Each half of a wagon's folding floor has a rail along either side. Taking the outer pivot as datum, the rail turns there on a 6 mm rivet and is hinged to the other half's rail by a second 6 mm rivet at 353 mm. At that second pivot it rests on a cross rod whose top lies 7.5 mm below the pivots' line. Cross-members butt against its inner face at 60 and 310 mm. It carries 250 N spread along its length and swings up 78° when folded. The end frame's beam has its nearest edge 12 mm behind the outer pivot and 19.5 mm below it. At the caster end, the head of a caster's swivel screw also stands under each rail, its top edge 4.8 mm ahead of the outer pivot and 15.1 mm below it. Twenty rails are needed a year.

Bending between two supports sets the section, and the rod sets its height: half the rail must be 7.5 mm for it to lie flat. A 15 × 15 × 1 mm S235 tube does both. Spread along 353 mm, 250 N gives 250 × 353 / 8 = 11 N m. With 227 mm³ the tube sees 49 MPa.

The rail is sawn to 373 mm, 10 mm past each pivot. That leaves 6.8 mm of steel beyond the 6.4 mm holes. The tail's corner swings on a radius of 12.5 mm, while the beam's edge is 22.9 mm from the pivot and the caster's screw head 15.8 mm. The tail clears the screw by 3.3 mm, so the floor folds freely.

The holes run sideways through both walls at mid-height. They are drilled in a jig, since both rails of a half must share their pivot lines. The flat side takes the cross-members' square ends without any shaping. Powder coating follows welding.

The part in FreeCAD (millimetres):

```python
"""Floor rail, drawn on its side: the outer pivot is at the origin, X runs along the rail and Z sideways, along the pivots."""

import FreeCAD as App
import Part
from FreeCAD import Vector

RAIL_TUBE = (15, 15, 1, 2)
DRIVE_Y, HANDLE_END_Y = 10, 760
MID_Y = (DRIVE_Y + HANDLE_END_Y) / 2
PIVOT_HOLE = 6.4
FLOOR_PIVOT_Y, RAIL_END = 32, 10
FLOOR_SPAN = MID_Y - FLOOR_PIVOT_Y


def rounded_bar(width, height, radius, start, end):
    """A solid bar along X with its four long edges rounded."""
    length = end - start
    bar = Part.makeBox(length, width, height, Vector(start, -width / 2, -height / 2))
    long_edges = [e for e in bar.Edges if abs(e.Length - length) < 1e-6]
    return bar.makeFillet(radius, long_edges)


def tube(size, start, end, holes=()):
    """A sawn tube along X."""
    width, height, wall, radius = size
    outside = rounded_bar(width, height, radius, start, end)
    inside = rounded_bar(width - 2 * wall, height - 2 * wall, radius - wall, start, end)
    piece = outside.cut(inside)
    for x, diameter in holes:
        piece = piece.cut(Part.makeCylinder(diameter / 2, 2 * height, Vector(x, 0, -height)))
    return piece


result = tube(RAIL_TUBE, -RAIL_END, FLOOR_SPAN + RAIL_END, [(x, PIVOT_HOLE) for x in (0, FLOOR_SPAN)])
Part.show(result)
```
